- Carries a glass encoder disc on a motor shaft's tail, at up to 5,000 rpm.
- Datum: shaft axis and the rear face of the bearing's inner ring, z rearwards.
- Shaft tail: 4.5 mm diameter, ends at z 4.4, with an M2 thread in its end. The hub also has to clamp the inner ring, 6.9 mm outside, against the shaft's shoulder.
- Disc: 19.5 mm outside, 7 mm bore, 1 mm thick, front face at z 4.9. It is bonded on, after being centred by its own pattern rather than its bore.
- A fixed plate surrounds the hub from z 1 to 3.3, with an 8 mm hole.
- The detector lies before the disc, outside 6.8 mm radius, and a fixed roof is at z 8.5.
- Quantity: 20,000 a year.

The disc must run flat and true, so bore, nose and disc seat are turned in one chucking. Aluminium cuts quickly and adds little inertia.

The bore is 4.52 mm, 0.02 mm over the tail. Its floor is at z 4.7, 0.3 mm beyond the shaft's end. The screw therefore pulls the hub's 6.8 mm nose onto the inner ring and clamps the bearing, and the hub never bottoms on the shaft.

The nose passes the fixed plate with 0.6 mm to spare all round. Behind it a 10 mm flange, 1 mm thick, gives the disc a flat ring 1.5 mm wide for adhesive and stays well inside the detector. The spigot through the disc is only 6.6 mm, so the glass can float 0.2 mm each way while it is centred and turned. The hub ends at z 6.1, which leaves room for the screw's head under the roof.

The part in FreeCAD (millimetres):

```python
"""Disc hub."""

import FreeCAD as App
import Part
from FreeCAD import Vector

LEAD_IN = 0.3
FIT = 0.02  # play of the encoder's spigots or a bonded seat
M2_CLEAR = 2.3
REAR_BEARING = (5, 11, 5, 6.9, 9.4)  # 685ZZ, located both ways
REAR_BEARING_Z = 27
TAIL_D = 4.5  # the hub's seat, over which the rear bearing passes freely
SHAFT_END_Z = 36.4
DISC_ID = 7
DISC_Z = 36.9  # 0.5 behind the detector's window
HUB_Z = REAR_BEARING_Z + REAR_BEARING[2]
HUB_NOSE_D, HUB_FLANGE_D, HUB_FLANGE_T = 6.8, 10, 1
DISC_PLAY = 0.2  # round the hub, so that the disc is centred by its pattern and not by its bore
HUB_END_Z = 38.1
HUB_DRAW = 0.3  # the shaft ends this far short of the hub's floor, so the screw clamps the bearing


def section(points):
    """Half section of a round piece, from (radius, z) corners."""
    corners = [Vector(r, 0, z) for r, z in points]
    return Part.Face(Part.makePolygon(corners + corners[:1]))


bore, nose, flange, seat = (TAIL_D + FIT) / 2, HUB_NOSE_D / 2, HUB_FLANGE_D / 2, DISC_ID / 2 - DISC_PLAY
disc, end, floor = DISC_Z - HUB_Z, HUB_END_Z - HUB_Z, SHAFT_END_Z + HUB_DRAW - HUB_Z
hub = section([
    (bore + LEAD_IN, 0),
    (nose, 0),
    (nose, disc - HUB_FLANGE_T),
    (flange, disc - HUB_FLANGE_T),
    (flange, disc),
    (seat, disc),
    (seat, end - LEAD_IN),
    (seat - LEAD_IN, end),
    (M2_CLEAR / 2, end),
    (M2_CLEAR / 2, floor),
    (bore, floor),
    (bore, LEAD_IN),
]).revolve(Vector(0, 0, 0), Vector(0, 0, 1), 360)

result = hub
Part.show(result)
```
